Nine M12 screws of class 12.9 clamp an aluminium casting to a robot joint's gearbox, and friction alone must carry up to 2,450 N m. This piece lies between the screw heads (18 mm across) and the casting, so that the aluminium is not crushed. The screws stand on a 106 mm circle in three groups centred at 30°, 150° and 270°, 24° apart within each group, and are tightened to 129 N m. The flat seat runs from 82 to 129 mm diameter in one joint and from 53 to 130 mm in the other. Two joints in each robot have it, so 1,600 a year.

At 129 N m each screw pulls about 129 / (0.2 × 0.012) = 54 kN. A head on a 13.5 mm hole bears on only 111 mm², which makes 485 MPa. Cast aluminium would creep under that, and the joint would lose its friction.

One ring under all nine heads spreads the load. It runs from 85 to 127 mm diameter, so it fits the narrower seat with 1 mm to spare outside and 1.5 mm inside. Less its holes it covers about 5,700 mm², and the mean pressure falls to 9 × 54,000 / 5,700 = 85 MPa, with more close to each head. There the 3 mm of steel widens the pull to a circle of 18 + 2 × 3 = 24 mm at most. Less the hole, and what the ring's edges and the next screw's circle cut off, that leaves about 270 mm², so the casting bears about 54,000 / 270 = 200 MPa. Cast aluminium A356 bears that under a screw if it is heat-treated to T6, so the casting must have that temper.

The ring itself must not dent, so it is 3 mm wear plate of 450 HB. That plate is bought hard and laser-cut as it is, with no heat treatment to distort it. Tumbling takes off the burrs, which would otherwise settle and slacken the screws. Blackening adds no soft layer under the heads.

The part in build123d (millimetres):

```python
"""Big pressure ring."""

import math
from dataclasses import dataclass
from build123d import *

CLEAR = {3: 3.4, 4: 4.5, 5: 5.5, 6: 6.6, 8: 9, 10: 11, 12: 13.5, 20: 22}
X, Y, Z, ORIGIN = Vector(1, 0, 0), Vector(0, 1, 0), Vector(0, 0, 1), Vector(0, 0, 0)


def polar(r, angle):
    return r * math.cos(math.radians(angle)), r * math.sin(math.radians(angle))


def around(centre, axis, circle, angles):
    """Points on a pitch circle about a principal axis; angles is a list, or a count for even spacing half a pitch off."""
    if isinstance(angles, int):
        angles = [(k + 0.5) * 360 / angles for k in range(angles)]
    u, v = (Y, Z) if axis.X else (X, Z) if axis.Y else (X, Y)
    return [Vector(centre) + u * a + v * b for a, b in (polar(circle / 2, angle) for angle in angles)]


@dataclass(frozen=True)
class Cycloidal:
    """A two-stage reducer along z: spur wheels at 0, the case from start, its flange (screw heads at flange_to), the output face at length."""
    rated: float
    peak: float
    length: float
    start: float
    body: float
    flange: float
    flange_from: float
    flange_to: float
    rim_to: float
    case_circle: float
    case_screw: int
    output: float
    output_circle: float
    output_screw: int
    module: float
    pin_circle: float
    pin: float
    throw: float
    crank: float
    dowel_circle: float
    grams: float

    @property
    def ring_at(self):
        """The middle of the O-ring's groove round the case."""
        return (self.start + self.flange_from) / 2


BIG_GEAR = Cycloidal(1225, 2450, 80, 10, 190, 222, 28, 46, 46, 206, 8, 160, 106, 12, 1.25, 152, 6, 1.3, 30, 136, 13900)
OUTPUT_ANGLES = [post + step for post in (30, 150, 270) for step in (-24, 0, 24)]
PRESSURE_RING = 3
gear = BIG_GEAR
half = 10.5

with BuildPart() as ring:
    with BuildSketch():
        Circle(gear.output_circle / 2 + half)
        Circle(gear.output_circle / 2 - half, mode=Mode.SUBTRACT)
        with Locations(around(ORIGIN, Z, gear.output_circle, OUTPUT_ANGLES)):
            Circle(CLEAR[gear.output_screw] / 2, mode=Mode.SUBTRACT)
    extrude(amount=PRESSURE_RING)

result = ring.part
```
